The job is to fix a soft silicone liner to the stiff nylon (PA12) frame of a prosthetic hand, at three points a hand, 300 pieces a year. Each point is a countersunk M4 x 6 screw with thread lock, put in from outside.

Depths count from the frame's outer face. The screw's head seats in the frame and its tip ends at 6 mm. The frame has a shoulder at 2.4 mm, with a 4.4 mm hole through it, and behind the shoulder a round seat 6.5 mm wide. The frame's inner face lies at about 3.5 mm. The wearer's skin lies at 7.8 mm, and must feel neither screw nor metal. The part is cured into the silicone, which is thin and soft. A load of 68 kg on the hand, shared by three points, pulls each with 222 N. Sweat is constant.

Silicone tears at small hard edges, so the 222 N must be spread. I turn a 14 mm flange, 1 mm thick, with a 6 mm stem. The ring outside the stem has 90 mm² between its holes, which gives about 2.5 MPa. Eight 2.4 mm holes on a 10 mm circle let the silicone cure through, so the hold does not rest on adhesion alone. The silicone pulls on the flange's frame-side edge and on the rims of the holes, and would tear there if they were sharp. So both edges of the flange are rounded by 0.4 mm, and the rims by 0.2 mm.

A flange of 0.6 mm would be too thin. The 222 N acts on average 2.4 mm outside the stem, so the bending stress there would be 222 x 2.4 x 6 / (18.8 x 0.6²), about 470 MPa, and annealed 316 yields at about 205 MPa. At 1 mm it is 170 MPa. The extra 0.4 mm lies toward the frame, so it brings no metal nearer the skin. It thins the silicone between flange and frame from about 2 to 1.6 mm at the stem. At two of the three points the frame curves and thickens toward one side of the flange, and over the rim there only about 0.5 mm is left, instead of 0.9 mm. So a cured sample with that little silicone must first be pulled with 222 N.

The stem is 2.8 mm long. It enters the frame's seat by about 1.1 mm and stands against the shoulder, so that the screw clamps it there. The M4 thread runs through stem and flange, down to 6.2 mm, so the screw's tip stays 0.2 mm inside. About 1.6 mm is then left for silicone in front of the skin at the centre. The screw's cone ends only 0.1 mm above the stem, so a 4.8 mm countersink at the mouth keeps it off the anchor, and the head bears on the frame alone. That leaves 3.2 mm of thread, as in a nut. Between the countersink and the stem's 0.3 mm lead-in, only a ring from 4.8 to 5.4 mm wide, 4.8 mm², presses on the shoulder. At 1 N m the screw would clamp with about 1250 N, or 260 MPa, and crush the nylon, which yields at about 45 MPa. Even 0.15 N m could give 52 MPa, as wet thread lock can cut the friction by a quarter. So I have the screw tightened to only 0.1 N m, which gives about 125 N and 26 MPa, or 35 MPa with the lower friction, and the thread lock keeps it from turning. 316 stainless steel stands the sweat.

The model, in CadQuery:

```python
"""Socket anchor.

z = 0 is the flange's face toward the frame, 5.2 mm under the frame's outer face, and +z points outward.
The stem's end, at z = 2.8, meets the frame's shoulder at a depth of 2.4 mm.
It bears on little nylon, so the screw is tightened to only 0.1 N m.
"""

import cadquery as cq

LEAD_IN = 0.3  # on turned stems
FRAME_SCREW_D = 4
ANCHOR_D = 6
ANCHOR_LENGTH = 2.8
FLANGE_D = 14
FLANGE_T = 1  # thinner, it would bend at the stem
ANCHOR_MOUTH = 4.8  # countersunk, so that the screw's head bears on the frame alone
FLANGE_HOLES, FLANGE_HOLE_D, FLANGE_CIRCLE, FLANGE_EDGE = 8, 2.4, 10, 0.4  # the silicone cures through the flange
HOLE_EDGE = 0.2  # rounds the holes' rims, so that they don't tear the silicone


flange = (
    cq.Workplane("XY")
    .circle(FLANGE_D / 2)
    .extrude(-FLANGE_T)
    .edges("%CIRCLE")
    .fillet(FLANGE_EDGE)
    .faces(">Z")
    .workplane()
    .polarArray(FLANGE_CIRCLE / 2, 0, 360, FLANGE_HOLES)
    .hole(FLANGE_HOLE_D)
    .edges("%CIRCLE")
    .filter(lambda edge: abs(edge.radius() - FLANGE_HOLE_D / 2) < 0.01)
    .fillet(HOLE_EDGE)
)

stem = (
    cq.Workplane("XY")
    .circle(ANCHOR_D / 2)
    .extrude(ANCHOR_LENGTH)
    .faces(">Z")
    .edges()
    .chamfer(LEAD_IN)
)

anchor = (
    flange.union(stem)
    .faces(">Z")
    .workplane(origin=(0, 0, 0))
    .cskHole(FRAME_SCREW_D, ANCHOR_MOUTH, 90)
)

result = anchor
```
